We need the joint between a robot arm's last plate and its gripper. Users must be able to take the gripper off with a hex key and put it back at the same angle. Heights are from the joint's lower edge, toward the gripper.

- **Arm's plate:** a flange 24 mm across lies at 0.1 to 1.6 mm. Cord anchors stand on it, up to 3.6 mm high and 12 mm from the axis; the 0.6 mm cord looped over each reaches 4.2 mm. Inside them a ring 19.4 mm across rises to 8.7 mm. Round the ring runs a groove centred at 6.5 mm, 3.15 mm high, its floor 9.4 mm from the axis. One slot, 2.05 mm wide, is open at the ring's top and ends at 5.3 mm.
- **Gripper's barrel:** a spigot 21.05 mm across reaches down to 9.7 mm; its shoulder is at 13.5 mm. This side stays joined for good.
- **Inside:** a 12 x 10 mm motor passes right through.

Payload and gripper bend the joint with about 0.15 N m. Volume is 200 a year.

Stepped bores in a short tube do all of this, so the cuff is turned from free-cutting steel bar, 27 mm across and 13.5 mm long, and bored from both ends.

From below, a 24.2 mm mouth runs 4.5 mm deep and clears the flange, the cord anchors and the cords looped over them. The cords reach 4.2 mm, and a mouth of just that depth has no room over them and may pinch them; this one gives them 0.3 mm. Next comes a 19.5 mm bore, which fits the ring with 0.1 mm of play and carries the bending load. It bears on the ring only in two narrow bands between groove and chamfers, 0.2 mm high below the groove and 0.3 mm above it. They lie 3.4 mm apart, so 0.15 N m presses on each with 44 N: about 10 MPa on the narrower, which is little for steel. At 8.7 mm an 18 mm shoulder rests on the ring's top; the motor, 15.6 mm across its corners, still passes.

From above, a 21 mm bore takes the spigot with 0.05 mm of interference, so that side needs no fastener.

Three M3 set screws at 6.5 mm enter the ring's groove. The wall there is 3.75 mm, seven turns of thread. Their tips reach 0.3 mm into the groove, so the gripper doesn't hang on friction alone. A tight hole at the same height holds a 2 mm pin that enters the slot, and only one position fits.

The model, in build123d:

```python
"""Cuff."""

import math
from build123d import *

LEAD_IN = 0.3
SLIP = 0.1  # play on the diameter of a pilot
PIN_TIGHT = 1.98
FINGER_ANGLES = (90, 210, 330)
CUFF_D, CUFF_L = 27, 13.5
CUFF_SET_Z = 6.5
KEY_ANGLE = 90
TIP_FLANGE_D = 24
TIP_RING_D = 19.4
TIP_TOP = 8.7
CUFF_MOUTH = 4.5  # 0.3 over the cords looped on their anchors
SPIGOT_D = 21
SPIGOT_L = 4
BARREL_BORE = 18
UP = (Align.CENTER, Align.CENTER, Align.MIN)


def turned(angle, x, y=0.0):
    c, s = math.cos(math.radians(angle)), math.sin(math.radians(angle))
    return (x * c - y * s, x * s + y * c)


def facing(angle, r, z):
    """A plane at radius r that looks outward, with y up."""
    return Plane((*turned(angle, r), z), x_dir=(*turned(angle + 90, 1), 0), z_dir=(*turned(angle, 1), 0))


def half_section(*corners):
    """Half the section of a round piece, from (r, z) corners; a third number chamfers that corner, or rounds it if negative."""
    with BuildSketch() as section:
        with BuildLine():
            Polyline(*[c[:2] for c in corners], close=True)
        make_face()
        for r, z, size in (c for c in corners if len(c) == 3):
            corner = section.vertices().sort_by_distance((r, z, 0))[0]
            chamfer(corner, size) if size > 0 else fillet(corner, -size)
    return Plane.XZ * section.sketch


CUFF_SET_ANGLES = [a + 180 for a in FINGER_ANGLES]


def cuff_section():
    mouth, ring, stop = (TIP_FLANGE_D + 2 * SLIP) / 2, (TIP_RING_D + SLIP) / 2, BARREL_BORE / 2
    return half_section((mouth, 0, LEAD_IN), (CUFF_D / 2, 0, 0.2), (CUFF_D / 2, CUFF_L, 0.4), (SPIGOT_D / 2, CUFF_L, LEAD_IN), (SPIGOT_D / 2, CUFF_L - SPIGOT_L), (stop, CUFF_L - SPIGOT_L),
                        (stop, TIP_TOP), (ring, TIP_TOP), (ring, CUFF_MOUTH, 0.2), (mouth, CUFF_MOUTH))


with BuildPart() as cuff:
    revolve(cuff_section(), Axis.Z)
    with Locations(*[facing(a, 0, CUFF_SET_Z) for a in CUFF_SET_ANGLES]):
        Cylinder(3 / 2, CUFF_D, align=UP, mode=Mode.SUBTRACT)
    with Locations(facing(KEY_ANGLE, 0, CUFF_SET_Z)):
        Cylinder(PIN_TIGHT / 2, CUFF_D, align=UP, mode=Mode.SUBTRACT)

result = cuff.part
```
